- Sits between a spring pack and a column of ceramic blocks in a surge arrester. It passes on force and current, and supports the tape wound round the column.
- Datum: the flat top of the electrode below, z = 0.
- Spring pack: top at z = 12.2, contact 25 mm across, force 2.2 kN. It can close by another 1.0 mm before the springs are flat.
- Copper bows round the pack reach out to a radius of 22.7 mm.
- A guide spigot, 11.9 mm across, rises from the electrode to z = 16.2 and should centre this part.
- Column above: flat face, 50 mm across, at z = 19.
- Tape is wound at 50 mm diameter over electrode, spacer and column, and must not sink into a wide gap. Silicone sealant under the tape keeps its epoxy off the spacer and out of the joints, so that the springs stay free.
- Fault current 16 kA for 0.2 s.
- Quantity: 3,000 a year.

Force and current need a solid web, and the tape needs a wall past the springs, so the part is a cup, open downwards. I turn it from 50 mm 6061 bar.

The web is 6.8 mm thick, between the pack at z = 12.2 and the column at 19. The cup is 10.2 mm deep with a 47 mm bore. That clears the copper bows by 0.8 mm and leaves a 1.5 mm wall for the tape to lie on.

The rim stops 2 mm above the electrode. The springs can close by only 1.0 mm more, so the rim never takes their load, and the tape has just that narrow gap to bridge.

A 12.5 mm hole runs through the web. The spigot enters it by 4 mm and centres the cup, with 2.8 mm left above for travel. The outer edges have 0.5 mm chamfers.

CAD program (build123d, mm):

```python
"""Spacer, open side down. Here z = 0 is its rim, 2 mm above the flat top of the electrode."""

from build123d import *

LEG_L = 490
CAP_T = 1.5
STUD_L = 33.5
HEX_H = 5
LUG_SEAT = 30
ELECTRODE_H = 28
CHAMFER = 0.5
FOOT_LAND = 8  # below the wrap the insulation bonds to the bottom electrode and seals the core
BLOCKS, BLOCK_D, BLOCK_H = 10, 50, 37.5  # 75 kV at 1 mA and 200 V/mm
SHIMS, SHIM_T = 4, 0.5  # none to eight bring each measured stack to length within 0.25
SPRINGS = 4
SPRING_FREE = 2.05
SPRING_SET = 0.3  # each disc is pressed by this much: 2.2 kN on the blocks
THRUST = (12, 26, 1)  # AS 1226: bore, outside, thickness
SPACER_HOLE = 12.5
CUP_D, CUP_GAP = 47, 2  # the spacer's rim carries the tape past the springs, and leaves them their travel
SHUNTS = 4
SHUNT_T = 0.4
BOTTOM_H = FOOT_LAND + ELECTRODE_H
STACK_TOP = -LUG_SEAT - ELECTRODE_H
SPRING_H = SPRING_FREE - SPRING_SET
EYES_H = SHUNTS * SHUNT_T
PACK_H = SPRINGS * SPRING_H + 2 * THRUST[2] + 2 * EYES_H
CUP_DEPTH = PACK_H - CUP_GAP
FOOT_Z = STUD_L + HEX_H + CAP_T
HEAD_Z = FOOT_Z + LEG_L
SHUNT_Z = FOOT_Z + BOTTOM_H
STACK_Z = HEAD_Z + STACK_TOP - BLOCKS * BLOCK_H
SHIM_Z = STACK_Z - SHIMS * SHIM_T
SPACER_H = SHIM_Z - SHUNT_Z - PACK_H
UP = (Align.CENTER, Align.CENTER, Align.MIN)

with BuildPart() as spacer:
    Cylinder(BLOCK_D / 2, CUP_DEPTH + SPACER_H, align=UP)
    chamfer(edges().filter_by(GeomType.CIRCLE), CHAMFER)
    Cylinder(CUP_D / 2, CUP_DEPTH, align=UP, mode=Mode.SUBTRACT)
    Hole(SPACER_HOLE / 2)

result = spacer.part
```
